An upright rod of 49.9 mm, in hard-anodised aluminium, slides 44 mm through the nose of a pneumatic cylinder, and this part guides it there; a second guide sits at least 150 mm further back, and side load is slight. Measured from a shoulder in the nose, a 55 mm bore runs 10 mm back to a cushion ring, and a 62 mm counterbore opens forward, where a rod seal begins 6.4 mm away. The part goes in from the front, may touch neither seal nor cushion, and must let control air of up to 8.6 bar reach the seal. It works dry or lightly greased at up to 70 °C, and 400 are needed a year.

Acetal slides well on a hard coat with little grease, and at this number it is simply turned from rod. The sleeve is 55.1 mm across, so it presses into its 55 mm bore with 0.1 mm of grip. It is 9.5 mm long and ends 0.5 mm short of the cushion.

A sleeve alone would be a short guide. I add a flange of 61 mm, 5.7 mm thick, which rests on the shoulder and brings the guided length to 15.2 mm. It stops 0.7 mm before the seal.

The bore is cut to 50.25 mm, 0.35 mm over the rod. Pressing in and the rod's coat close that to about 0.2 mm, which still lets air through to the seal. A 1 mm taper on the sleeve's end leads it into the bore.

CAD program (FreeCAD, mm):

```python
"""Front bushing."""

import FreeCAD as App
import Part
from FreeCAD import Vector

BUSH_PLAY, BUSH_GRIP = 0.35, 0.1  # pressing in and the coats close a bushing's play to about 0.2
ROD_D = 49.9
NOSE_BORE = 62
BUSH_SEAT = 55
FRONT_BUSH = dict(bore=ROD_D + BUSH_PLAY, outside=BUSH_SEAT + BUSH_GRIP, length=9.5, flange=NOSE_BORE - 1, flange_t=5.7)


def section(profile):
    """Half the section of a round piece, to be revolved about x."""
    points = [Vector(x, d / 2, 0) for x, d in profile]
    return Part.Face(Part.makePolygon(points + points[:1]))


def bush_profile(bore, outside, length, flange=None, flange_t=0):
    """The outside and the inside of a bushing; its sleeve runs from x = 0."""
    start = [(-flange_t, flange), (0, flange)] if flange else []
    return (start + [(0, outside), (length - 1, outside), (length, outside - 0.6)],
            [(-flange_t, bore), (length - 0.3, bore), (length, bore + 0.6)])


sizes = FRONT_BUSH

outside, inside = bush_profile(**sizes)
result = section(outside + inside[::-1]).revolve(Vector(0, 0, 0), Vector(1, 0, 0), 360)
Part.show(result)
```
